The motor of a servo needs its pinion; 200,000 a year. Datum is the motor's front face, z up the shaft.

The shaft is 1.5 across, with a straight knurl 1.55 over its crests near the end, and stops at z 3.85. The motor's boss reaches z 1.5. The pinion turns in a pocket 5.0 across whose roof is at z 4.1.

It drives a steel wheel of 50 teeth, module 0.3, 20 degrees, shift −0.4, at 9.0 centres, between z 2.75 and 3.55. That wheel is already in place when the motor is pushed up from below, so the teeth must find each other blind. Stall torque is 6.8 mN m and top speed 14,300 rpm, in light grease.

Centres of 9.0 leave ten teeth beside the wheel's 50. Shifted by +0.4, they have a root circle of 2.49, which keeps 0.5 of metal round the shaft. The load is light, 0.0068 / 0.0015 = 4.5 N, so C360 brass will do; it is turned and drilled from rod, and hobbed on its finished bore.

The bore is sized to 1.5, so the shaft's knurl bites and holds the pinion without glue. A countersink at the motor's end starts it on the shaft.

It is 2.1 long and ends flush with the shaft, 0.25 from both the boss and the roof. The leading end tapers by 0.15 a side over its last 0.3, which eases the teeth into the wheel but does not line them up: with tip radii of 1.77 there and 7.68 on the wheel, they still overlap by 1.77 + 7.68 − 9.0 = 0.45, and tooth can land on tooth. So the wheel must be turned gently as the motor rises, and the motor not forced, until the teeth drop in. The taper ends at z 3.55, level with the wheel's top, so the full face still meshes.

CAD program (CadQuery, mm):

```python
"""Motor pinion, drawn upside down: z = 0 is its leading end, at z 3.85 on the shaft, and z runs toward the motor."""

import math
import cadquery as cq

LEAD_IN = 0.3
MESH_1 = (0.3, 10, 50, 0.4)  # motor to gear 1; 0.3 is the finest hob
PRESSURE_ANGLE, BACKLASH = 20, 0.02  # backlash: taken off each tooth


def pinion_of(mesh):
    return mesh[0], mesh[1], mesh[3]


def tip_d(module, teeth, shift):
    return module * (teeth + 2 + 2 * shift)


def root_d(module, teeth, shift):
    return module * (teeth - 2.5 + 2 * shift)


PIN_MOUTH_D = 1.85
MOTOR_PINION_L = 2.1
MOTOR_PINION_BORE = 1.5
MOTOR_PINION_TAPER = 0.15  # leads its teeth into wheel 1


def turned(*points):
    """A solid of revolution about z from its half section, given as (diameter, z)."""
    return (
        cq.Workplane("XZ")
        .polyline([(d / 2, z) for d, z in points])
        .close()
        .revolve(360, (0, 0), (0, 1))
    )


def teeth_outline(module, teeth, shift):
    """Involute spur teeth, one of them centred on +x."""
    pressure = math.radians(PRESSURE_ANGLE)
    pitch_r, root_r = module * teeth / 2, root_d(module, teeth, shift) / 2
    base_r, tip_r = pitch_r * math.cos(pressure), tip_d(module, teeth, shift) / 2
    thickness = module * (math.pi / 2 + 2 * shift * math.tan(pressure)) - BACKLASH

    def half_angle(r):
        roll = math.acos(min(base_r / r, 1))
        return thickness / (2 * pitch_r) + math.tan(pressure) - pressure - math.tan(roll) + roll

    def point(r, turn):
        return r * math.cos(turn), r * math.sin(turn)

    step = 2 * math.pi / teeth
    middle_r = (base_r + tip_r) / 2
    foot, middle, top = half_angle(base_r), half_angle(middle_r), half_angle(tip_r)
    outline = cq.Workplane("XY").moveTo(*point(root_r, -foot))
    for k in range(teeth):
        turn = k * step
        outline = (
            outline.lineTo(*point(base_r, turn - foot))
            .threePointArc(point(middle_r, turn - middle), point(tip_r, turn - top))
            .threePointArc(point(tip_r, turn), point(tip_r, turn + top))
            .threePointArc(point(middle_r, turn + middle), point(base_r, turn + foot))
            .lineTo(*point(root_r, turn + foot))
            .threePointArc(point(root_r, turn + step / 2), point(root_r, turn + step - foot))
        )
    return outline.close()


def countersink(mouth_d, z):
    """A cone of 90 degrees sunk into the upper end z."""
    return turned((0, z), (mouth_d, z), (0, z - mouth_d / 2))


tip = tip_d(*pinion_of(MESH_1))
bore = cq.Workplane("XY").circle(MOTOR_PINION_BORE / 2).extrude(MOTOR_PINION_L)
lead_in = turned(
    (tip - 2 * MOTOR_PINION_TAPER, 0),
    (tip + 2 * MOTOR_PINION_TAPER, 2 * LEAD_IN),
    (tip + 2 * MOTOR_PINION_TAPER, 0),
)

result = (
    teeth_outline(*pinion_of(MESH_1))
    .extrude(MOTOR_PINION_L)
    .cut(bore)
    .cut(lead_in)
    .cut(countersink(PIN_MOUTH_D, MOTOR_PINION_L))
)
```
